- Four menu keys in the rear wall of an outdoor lamp; they must work in rain and keep out water jets.
- Datum: the wall's outer face, z outwards; the key row's middle.
- Wall: a recess 75 × 21 mm with round ends, 1.6 mm deep, with four 13 mm holes in its floor at x = ±9 and ±27 mm.
- A stiff plate, 2.28 mm thick, is screwed flat on the wall over the recess. It has a 9.5 mm hole over each key.
- Switches: their buttons end 7 mm inside the outer face (z = -7) and close after 0.25 mm of travel.
- Keys must be found by touch, in the dark.
- -20 to 40 °C outside, warmer when the lamp is lit.
- 4,000 sets of four a year.

One silicone moulding serves as keys, springs and seal, so no moving joint passes through the wall. It stays soft in frost.

The rim is 2 mm thick in a 1.6 mm recess, so the plate squeezes it 20% along a band 2.5 mm wide. Inside the rim the sheet thins to a 0.8 mm web. Round each 8 mm key a ring of web, about 2.5 mm wide, hangs free over the hole and lets the key go straight in.

Each key stands 2 mm proud of the plate, with 0.75 mm of room in its hole. A 4 mm pin behind it stops 0.5 mm short of the switch, so the squeeze alone can't press a button. A full press takes 0.75 mm, and the key is then still proud.

It is pressed in a shut mould, which forms both faces at once.

The model, in FreeCAD:

```python
"""Keypad. Lies in the wall's outer recess, where the plate squeezes its rim; each key goes in on its web.

The model's z = 0 is the recess's floor, 1.6 mm inside the wall's outer face; z points outwards.
"""

import FreeCAD as App
import Part
from FreeCAD import Vector

WALL = 3
GASKET_T = 2
SQUEEZE = 0.4
COVER_Z = -72
PLATE_Z = COVER_Z + WALL
PANEL_Z = PLATE_Z + 9
KEY_PITCH = 18
KEY_D = 8
KEY_PROUD = 2
KEYPAD_W, KEY_WEB, KEY_RIM, KEY_GAP, SWITCH_H = 20, 0.8, 2.5, 0.5, 5
KEYS = [(k - 1.5) * KEY_PITCH for k in range(4)]
KEY_RECESS = GASKET_T - SQUEEZE
FRAME_T = 2.28


def slot(length, width, z, height):
    r = width / 2
    x = length / 2 - r
    wire = Part.Wire([
        Part.LineSegment(Vector(-x, -r, z), Vector(x, -r, z)).toShape(),
        Part.Arc(Vector(x, -r, z), Vector(x + r, 0, z), Vector(x, r, z)).toShape(),
        Part.LineSegment(Vector(x, r, z), Vector(-x, r, z)).toShape(),
        Part.Arc(Vector(-x, r, z), Vector(-x - r, 0, z), Vector(-x, -r, z)).toShape(),
    ])
    return Part.Face(wire).extrude(Vector(0, 0, height))


length = 3 * KEY_PITCH + KEYPAD_W
keypad = slot(length, KEYPAD_W, 0, GASKET_T).cut(
    slot(length - 2 * KEY_RIM, KEYPAD_W - 2 * KEY_RIM, KEY_WEB, GASKET_T - KEY_WEB)
)

key_h = KEY_RECESS + FRAME_T + KEY_PROUD
stem_h = PANEL_Z - SWITCH_H - KEY_GAP - COVER_Z - KEY_RECESS
parts = []
for x in KEYS:
    key = Part.makeCylinder(KEY_D / 2, key_h, Vector(x, 0, 0))
    top = [e for e in key.Edges if e.BoundBox.ZMin > key_h / 2]
    parts.append(key.makeFillet(1, top))
    parts.append(Part.makeCylinder(KEY_D / 4, stem_h, Vector(x, 0, -stem_h)))

keypad = keypad.multiFuse(parts).removeSplitter()

result = keypad
Part.show(result)
```
